A spinning spray nozzle hangs under each arm of a drone. This part carries it and leads its cable down inside.

- Datum: the mouth of the upper holder, whose bore is 16.2 mm across and 37 mm deep.
- An M3 bolt crosses the holder 5.5 mm above the datum.
- The nozzle's 3.5 mm cable comes in from the side, square to the bolt and 21 mm above the datum, through a rubber sleeve that needs a 7 mm hole.
- The nozzle's socket, 16.1 mm across, opens 262 mm below the datum, and its floor is at 280 mm, where a rubber seal closes the way round the cable. This joint is bonded.
- Load: 8 N sideways, 333 mm below the datum.
- Water and chemicals run down the outside, and what gets in must get out.
- 800 a year.

Both sockets fit a 16 mm tube, so I use standard 6061 tube with a 1 mm wall, sawn to 316 mm. That reaches the nozzle's socket floor and goes 36 mm into the holder, 1 mm short of its end.

The worst bending is at the holder's mouth: 8 N x 333 mm = 2.7 N m on a section modulus of 166 mm3, or 16 MPa. The cross-bolt and cable holes lie above that point, inside the holder.

All holes are drilled in a jig. The bolt's 3.4 mm hole goes through both walls. The 7 mm cable hole goes through one wall only, on the side where the cable enters. The drain is a notch in the tube's lower end, 3 mm wide and 3 mm high, on the same side. A plain 3 mm hole just above the nozzle's socket, the lowest place where the wall is still open, would be too high: its lower edge would lie 19.5 mm above the sealed floor of the socket, so nearly 3 ml would stay in the hanging tube. I ask the nozzle's designer for a 3 mm hole through the socket's wall, level with its floor, to meet the notch; without it the socket shuts the notch, and nothing drains. A greased pin keeps both open during bonding. Once drilled and notched, the tube is anodised, and only then bonded.

CAD program (OpenSCAD, mm):

```openscad
// Drop rod. z points up, and the datum, the holder's mouth, lies at z = -140. The cable enters from +x.

$fn = 96;

CLEAR_M3 = 3.4;
ROD_D = 16;
ROD_WALL = 1;
ROD_TOP = -104;
ROD_END = -420;
ROD_HEAD_END = -140;
COLLAR_H = 11;
LEAD_Z = -119;
LEAD_HOLE = 7;
DRAIN_W = 3;
DRAIN_H = 3;
COLLAR_Z = ROD_HEAD_END + COLLAR_H / 2;
eps = 0.01;

module tube() {
    translate([0, 0, ROD_END])
        linear_extrude(ROD_TOP - ROD_END)
            difference() {
                circle(d = ROD_D);
                circle(r = ROD_D / 2 - ROD_WALL);
            }
}

difference() {
    tube();

    translate([0, 0, COLLAR_Z])
        rotate([90, 0, 0])
            cylinder(d = CLEAR_M3, h = ROD_D + 2 * eps, center = true);

    translate([0, 0, LEAD_Z])
        rotate([0, 90, 0])
            cylinder(d = LEAD_HOLE, h = ROD_D);

    // The drain notch meets a hole through the socket's wall, level with its floor
    translate([0, -DRAIN_W / 2, ROD_END - DRAIN_H])
        cube([ROD_D, DRAIN_W, 2 * DRAIN_H]);
}
```
